In each corner of a robot station's welded base, one levelling foot screws up into this part.

- The corner is a bay 143.1 mm wide between a rib and the side wall, closed by an end wall. All three are steel, about 8 mm thick.
- The foot's axis is 47 mm from the side wall and 55 mm from the end wall.
- The foot has an M16 stem that reaches 112 mm above the floor. A lock nut tightens against this part from below.
- The underside sits 72 mm above the floor.
- Along the end wall's normal there are 230 mm of room.
- If the station rocks, one foot may carry all of it: 3,900 N.
- 1,200 a year.

One foot may take 3,900 N, and its stem screws straight into the plate, which must be thick enough for a full thread. A 19.05 mm S235 plate gives the M16 stem 1.2 diameters of thread.

The plate fills the 143.1 mm bay, so it can be welded to rib, side wall and end wall. It is 110 mm long, which puts the hole halfway along it. Across the bay the hole sits 24.5 mm off the middle, toward the side wall, where the foot stands.

Counting only rib and side wall as supports, the load bends the plate with 3,900 x 47 x 96 / 143 = 123,000 N mm. Through the hole, 94 mm of width is left, and the stress is about 22 N/mm².

It is laser-cut as a plain rectangle and tapped after welding, so that heat can't distort the thread. Turned round, the same piece fits all four corners.

The model, in FreeCAD:

```python
"""Foot plate. The origin is the middle of its underside, 72 mm above the floor; +x points to the side wall."""

import FreeCAD as App
import Part
from FreeCAD import Vector

BASE_W = 740
WALL_T = 7.94
FLOOR_T = 19.05
INNER_W = BASE_W - 2 * WALL_T
BAY_W = 422  # between the two long ribs

w = (INNER_W - BAY_W) / 2 - WALL_T
l = 110
t = FLOOR_T
foot_x = 315
FOOT_PLATE_X = (INNER_W - w) / 2
FOOT_PLATE_HOLE = foot_x - FOOT_PLATE_X
d = 16

piece = Part.makeBox(w, l, t, Vector(-w / 2, -l / 2, 0))
hole = Part.makeCylinder(d / 2, t + 2, Vector(FOOT_PLATE_HOLE, 0, -1))

result = piece.cut(hole)
Part.show(result)
```
